The front wheels of a robotic mower turn on plain bushes, held by a screw in the end of the axle. This part closes the wheel's outer face over them.

All depths count from that face:

- The recess is 11 mm deep, 25.3 mm across at the face and 25 mm at its floor.
- A bead inside it narrows it to 24 mm between depths of 5.3 and 6 mm. Behind the bead the wall falls back at 30° to the axis.
- The axle's screw and washer rise to a depth of 5.7 mm, within 12 mm diameter, and the bush's flange is 15 mm wide. Screw and washer may not be touched, because the wheel turns round them.
- It must keep out mud and cut grass, go in by hand and come out with a small screwdriver.
- The wheel is PP. 60,000 a year.

The recess already has a bead, so the cap needs only a skirt with barbs that catch behind it. I mould it in PP, which bends without cracking and survives being levered out.

The skirt reaches the recess's floor, which stops the cap flush with the wheel's face. Three barbs, each 4 mm wide, hold it there. They are 24.5 mm across against the bead's 24 mm, so 0.25 mm a side has to give. That is 2% if the cap does it all, and the wheel's wall shares it. The barbs' backs slope at the bead's own 30°, so that they can be levered out. Between them the skirt passes the bead with less than 0.1 mm to spare, which keeps out mud and grass.

A barb that runs all round, 24.9 mm across, doesn't go in by hand, because it is a closed ring and 0.45 mm a side has to give. If the wheel takes half the squeeze, some 6 mm of skirt, 1.5 mm thick, shrinks by 1.8%. At 1000 MPa that is a hoop force of about 160 N, and 2π times as much, 1000 N, pressing outward on the bead. With the lead-in's 11° and friction of 0.3, the push is about 500 N. With the three lower barbs little more than half as much has to give, little more than a third of the ring works, and the push falls to about 100 N, which the heel of a hand can give.

The skirt's wall is little more than 1 mm thick at its lower end, and its bore of about 21 mm clears the bush's flange. The face is 1.8 mm thick and stays almost 4 mm above the screw. The notch in its edge is open toward the face, so by itself it gives a screwdriver nothing to lift. Under it the skirt has a pocket, from 1.2 to 3 mm below the face, that goes 0.7 mm further in than the notch; a slide in the mould forms both. They are 3.5 mm wide, for a blade 3 mm wide and 0.5 mm thick. Behind the pocket the skirt is 1 mm thicker inside, which still clears the washer and the bush's flange. Notch and gap together leave 1.3 mm beside the wheel's edge, measured at the blade's corners, so the blade can lean outward by 31° with its tip under the ledge above the pocket. That is well past the 17° at which friction of 0.3 would jam it, so the blade, levered against the wheel's edge, lifts the cap. One of the barbs lies right under the notch, and comes free first.

The part in CadQuery (millimetres):

```python
"""Caster cap. z runs outward along the wheel's axis from its middle plane: the wheel's face is at z = 21, the recess's floor at z = 10."""

import math
import cadquery as cq

CAP_NOTCH = (3.5, 0.7)  # for a screwdriver: width, depth; the pocket under it goes in as far again
CASTER_HALF = 21
CASTER_HUB_X = (-15, 10)
CASTER_CAP_D = 25
CAP_BEAD, CAP_BEAD_Z, CAP_RAMP = 0.5, 15, 30  # the bead that holds the cap lies midway down the recess, where its wall can stretch
CAP_BARBS, CAP_BARB = 3, (4, 0.25)  # barb: width, and how far it reaches behind the bead
CAP_BARB_Z = CAP_BEAD_Z - (CAP_BARB[1] + 0.05) / math.tan(math.radians(CAP_RAMP))


def tan(degrees):
    return math.tan(math.radians(degrees))


r, top = CASTER_CAP_D / 2, CASTER_HALF
waist = r - CAP_BEAD - 0.05
stem, tip = waist - 0.3, r - CAP_BEAD + CAP_BARB[1]
barb = [(stem, CASTER_HUB_X[1] + 0.9), (tip, CAP_BARB_Z - 0.5), (tip, CAP_BARB_Z), (stem, CAP_BARB_Z + (tip - stem) / tan(CAP_RAMP))]
arc = math.degrees(CAP_BARB[0] / tip)
wide, deep = CAP_NOTCH
pocket = [(waist - 2 * deep, top - 3), (r + 1, top - 3), (r + 1, top + 1), (waist - deep, top + 1), (waist - deep, top - 1.2), (waist - 2 * deep, top - 1.2)]

cap = (
    cq.Workplane("XZ")
    .polyline([(0, top), (0, top - 1.8), (waist - 1.5, top - 1.8), (waist - 1.3, CASTER_HUB_X[1]), (waist - 0.2, CASTER_HUB_X[1]), (waist, CAP_BARB_Z),
        (waist - 0.08, top)])
    .close()
    .revolve(360, (0, 0), (0, 1))
)

barb_body = cq.Workplane("XZ").polyline(barb).close().revolve(arc, (0, 0), (0, 1))
for k in range(CAP_BARBS):  # one barb lies under the notch
    cap = cap.union(barb_body.rotate((0, 0, 0), (0, 0, 1), 90 - arc / 2 + k * 360 / CAP_BARBS))

# thickens the skirt behind the pocket
cap = cap.union(cq.Workplane("XY", origin=(0, waist - 1.6, top - 1.5)).rect(wide + 2, 1.8).extrude(-2.5, taper=1))

# the notch, and the pocket that leaves a ledge to lift
cap = cap.cut(cq.Workplane("YZ").polyline(pocket).close().extrude(wide / 2, both=True))

result = cap
```
